A small gear cluster in a robot's wrist turns on two ball bearings. This part carries them. It doesn't turn, but slides a little along its axis so that a spring can keep a bevel gear in mesh. Datum: the closed end of the lower guide bush.

- Lower guide bush: bore 14 mm, from 0 to 4 mm.
- Bearings 10 × 26 × 8 mm: from 6 to 14 and from 15.5 to 23.5 mm, with a spacer between.
- A cap clamps both inner rings. Its 10 mm spigot enters the upper bearing down to 20 mm. An M4 × 16 countersunk screw goes through it, its head's top at 27 mm.
- Loads: 1 kN across, at the lower bush; 240 N along the axis.
- Sliding: about 0.15 mm, without noticeable play.
- Greased, closed room.
- One per robot, 400 robots a year.

Two diameters have to run true to each other: a journal that slides in the bush and a seat for the bearings. I turn both from quenched and tempered 42CrMo4 bar and grind them in line.

The journal is 13.99 mm, which gives 0.01 mm of play in the bush. It starts 0.5 mm off the closed end, so the axle can move. The step down to 10 mm, at 6 mm, is the shoulder for the first inner ring.

The axle ends at 19.5 mm, half a millimetre short of the cap's spigot, so the screw clamps the rings and not the axle's end. The M4 thread is 10 mm deep and leaves 3 mm of wall.

Bending peaks under the first bearing: 1,000 N × 7.8 mm over 96 mm³ gives 81 MPa. The whole axle is 19 mm long.

CAD program (CadQuery, mm):

```python
"""Idler axle, upright along Z. The brief's datum, the closed end of the lower guide bush, lies at z = 28."""

import math
import cadquery as cq

GEAR_RIM = 53
IDLER_JOURNAL = 14
IDLER_BEARING_Y = (34, 43.5)
AXLE_R = (IDLER_JOURNAL - 0.01) / 2
CUP_DEPTH = 4
CUP_WALL = 1
MESH_SPRING_FITTED = 0.65
IDLER_SHIM = 0.3
CAP_TOP = GEAR_RIM + CUP_DEPTH - CUP_WALL - IDLER_SHIM - MESH_SPRING_FITTED
IDLER_AXLE = [(0, 28.5), (AXLE_R - 0.3, 28.5), (AXLE_R, 28.8), (AXLE_R, IDLER_BEARING_Y[0]), (5, IDLER_BEARING_Y[0]), (5, 47), (4.5, 47.5), (0, 47.5)]
AXLE_TOP = IDLER_AXLE[-1][1]

# M4 x 16 axle screw, ISO10642
size, pitch, core = 4, 0.7, 3.3
length = 16
grip = CAP_TOP - AXLE_TOP
thread = math.ceil(length - grip + 2 * pitch)
drilled = thread + math.ceil(2 * pitch)


def drill_point(diameter, depth):
    return [(diameter / 2, -depth), (0, -depth - diameter / 2 * math.tan(math.radians(20)))]


tapped = (
    cq.Workplane("XZ", origin=(0, 0, AXLE_TOP))
    .polyline([(0, 0), (size / 2, 0), (size / 2, -thread), (core / 2, -thread), *drill_point(core, drilled)])
    .close()
    .revolve(360, (0, 0, 0), (0, 1, 0))
)

axle = (
    cq.Workplane("XZ")
    .polyline(IDLER_AXLE)
    .close()
    .revolve(360, (0, 0, 0), (0, 1, 0))
    .cut(tapped)
)

result = axle
```
